Sixteen of these posts hold the two body plates of a quadcopter parallel, with 20 mm between their inner faces. Each plate is 3 mm thick and has a 3.2 mm hole on the post's axis, through which an M3 x 8 screw comes from outside and clamps with about 1 kN. Printed walls with 5.5 mm holes slide over most of the posts. In a hard pull-out a post sees up to 110 N of tension from the slung load, outdoors in dry weather. With 300 aircraft a year, 4,800 are needed.

The length is the gap itself, 20 mm, faced square because it sets the height of the whole bay. At 5 mm diameter the post leaves the walls 0.25 mm of play all round and still has 1 mm of metal outside an M3 thread. That ring has 12.6 mm² of section, but at the end face the chamfer and the plate's 3.2 mm hole leave 7.2 mm² in contact, so 1 kN of clamping gives about 140 MPa there, still well below the 240 MPa at which aluminium 6061-T6 yields. The 110 N from the load eases that pressure, and pulls the post between its screws with less than 10 MPa.

It is turned from bar. One 2.5 mm hole goes right through, and each end is tapped 7 mm deep. The screw enters 5 mm, which leaves 2 mm before it runs out of thread. Chamfers of 0.3 mm help the walls on. The posts are anodised against the weather.

The part in FreeCAD (millimetres):

```python
"""Standoff."""

import FreeCAD as App
import Part
from FreeCAD import Vector

BAY = 20                        # clear height between the body plates
STANDOFF_D, STANDOFF_THREAD = 5, 7


def turned(profile):
    """The solid of revolution about z of a list of (diameter, z)."""
    points = [Vector(d / 2, 0, z) for d, z in profile]
    section = Part.Face(Part.makePolygon(points + points[:1]))
    return section.revolve(Vector(0, 0, 0), Vector(0, 0, 1), 360)


d = STANDOFF_D
blank = turned([(0, 0), (d - 0.6, 0), (d, 0.3), (d, BAY - 0.3), (d - 0.6, BAY), (0, BAY)])
part = blank.cut(Part.makeCylinder(2.5 / 2, BAY))
for z in (0, BAY - STANDOFF_THREAD):                            # M3 from both ends
    part = part.cut(Part.makeCylinder(3 / 2, STANDOFF_THREAD, Vector(0, 0, z)))

result = part
Part.show(result)
```
